- Links a latch lever to the rear door of a diving housing and pulls the door shut with 40 N. Number a year: 200,000.
- Datum: the hook's pin axis on the housing's centreline, latch shut; mm.
- Lever: 25.8 wide, centred 8.5 to the right. The Ø2 pin turns in it and is to be fixed in the hook, by a knurl at its right end, 3.5 long and 2.3 across the teeth.
- Door ridge: 40 wide, centred, rear face 30.4 behind the axis. It takes the pull only lower than 0.9 below the axis. Two noses on it, 8 wide and 11 to each side, stand 0.9 proud between 0.9 below and 0.6 above, with their undersides bevelled at 45°; they must keep the slack hook from falling off.
- Flange under the hook: top 2.6 below the axis, from 22 behind it. Ahead of that, the body's top is 3.7 below.
- Shutter button: Ø11.2, centred 17 to the left and 5.4 behind, 1.4 above the axis. A gloved finger must reach it.

The shutter button shapes this part. A plain frame would run into it, so I make a fork that is offset to the right. Its two 4.4 mm arms are 35 mm across outside, and the left one passes 2.4 mm from the button. The crossbar starts 1.7 mm behind the button and widens to 52 mm, to span the door's ridge.

Polycarbonate, moulded and cored from below, is strong enough. The rear wall is 2.5 mm thick and hangs 3.4 mm below the 2.4 mm top skin. Beside its slots 22.4 mm of the loaded width remain, so bending is 40 × 3.4 × 6 / (22.4 × 2.5²) = 6 MPa.

Two slots, 8.8 mm wide, take the door's noses. Side pins in the mould form the eyes, and a rear slide the slots. The eyes are 2.1 mm, one of them tight on the pin's knurl, and the arms' ends are round about it so that they clear the body as the hook swings.

The model, in CadQuery:

```python
"""Latch hook. x points right, y back and z up; the brief's datum lies at y = -0.4, z = 28.1."""

from math import radians, tan
import cadquery as cq

draft = 0.6
cam_h = 40
flange_off = 5.5
flange_y = 21.6
rim_y = 26.5
door_t = 3.5
flange_z, door_y = cam_h / 2 + flange_off, rim_y + door_t
pin_tight = 2.1
latch_x, latch_y, latch_foot, latch_top = 8.5, -4, 24.6, 32
hook_w, hook_h, fork_w, arm_w, hook_y, hook_skin, hook_wall = 52, 7.1, 35, 4.4, 12.3, 2.4, 2.5
pivot_b = (-0.4, 28.1)
ridge_z = 28.7
nose_w = 8
nose_x = 11
nose_h = 1.2
bear_z = ridge_z - nose_h - 0.3  # the hook bears on the door below this height, which keeps the pull past centre


def lean(depth):
    return depth * tan(radians(draft))


left, right, back = latch_x - fork_w / 2, hook_w / 2, door_y + hook_wall
arm_end = latch_y - 1.5

plan = (
    cq.Sketch()
    .polygon([
        (-right, hook_y),
        (left, hook_y),
        (left, arm_end),
        (left + arm_w, arm_end),
        (left + arm_w, hook_y),
        (right - arm_w, hook_y),
        (right - arm_w, arm_end),
        (right, arm_end),
        (right, back),
        (-right, back),
        (-right, hook_y),
    ])
    .vertices(cq.selectors.NearestToPointSelector((left, hook_y, 0))).fillet(4).reset()
    .vertices("<X or >Y").fillet(1.5).reset()
    .vertices(cq.selectors.BoxSelector((left + 1, hook_y - 0.1, -1), (right - 1, hook_y + 0.1, 1)))
    .fillet(0.5).reset()
    .vertices("<Y").fillet(1).reset()
)
part = (
    cq.Workplane("XY", origin=(0, 0, latch_foot))
    .placeSketch(plan)
    .extrude(hook_h, taper=draft)
    .faces(">Z").edges().fillet(0.8)
)

# round ends about the pin
end_r = pivot_b[0] - latch_y
ends = (
    cq.Workplane("YZ")
    .moveTo(pivot_b[0], latch_top + 1)
    .lineTo(latch_y - 2, latch_top + 1)
    .lineTo(latch_y - 2, latch_foot - 1)
    .lineTo(pivot_b[0], latch_foot - 1)
    .lineTo(pivot_b[0], pivot_b[1] - end_r)
    .threePointArc((latch_y, pivot_b[1]), (pivot_b[0], pivot_b[1] + end_r))
    .close()
    .extrude(hook_w, both=True)
)
part = part.cut(ends)

# cored from below
core_y0, core_y1 = hook_y + 2, door_y + lean(bear_z - latch_foot) + 0.01
arm_y0 = pivot_b[0] + 3
core = (
    cq.Workplane("XY", origin=(0, 0, latch_foot))
    .moveTo(0, (core_y0 + core_y1) / 2)
    .rect(hook_w - 4, core_y1 - core_y0)
    .extrude(hook_h - hook_skin, taper=draft)
)
arm_cores = (
    cq.Workplane("XY", origin=(0, 0, latch_foot))
    .pushPoints([(x + arm_w / 2, (arm_y0 + hook_y) / 2) for x in (left, right - arm_w)])
    .rect(arm_w - 3, hook_y - arm_y0)
    .extrude(hook_h - hook_skin, taper=draft)
)
part = part.cut(core).cut(arm_cores)

# room for the flange
flange_room = (
    cq.Workplane("YZ")
    .polyline([
        (flange_y - 4, latch_foot),
        (back + 1, latch_foot),
        (back + 1, flange_z + 0.4),
        (flange_y - 2, flange_z + 0.4),
    ])
    .close()
    .extrude(hook_w, both=True)
)
part = part.cut(flange_room)

# slots for the door's noses
slot_top = ridge_z + 0.3
slots = (
    cq.Workplane("XZ", origin=(0, back, 0))
    .pushPoints([(x, (bear_z + slot_top) / 2) for x in (nose_x, -nose_x)])
    .rect(nose_w + 0.8, slot_top - bear_z)
    .extrude(hook_wall + 0.1)
)
part = part.cut(slots)

pin_hole = cq.Workplane("YZ").moveTo(*pivot_b).circle(pin_tight / 2).extrude(hook_w, both=True)
result = part.cut(pin_hole)
```
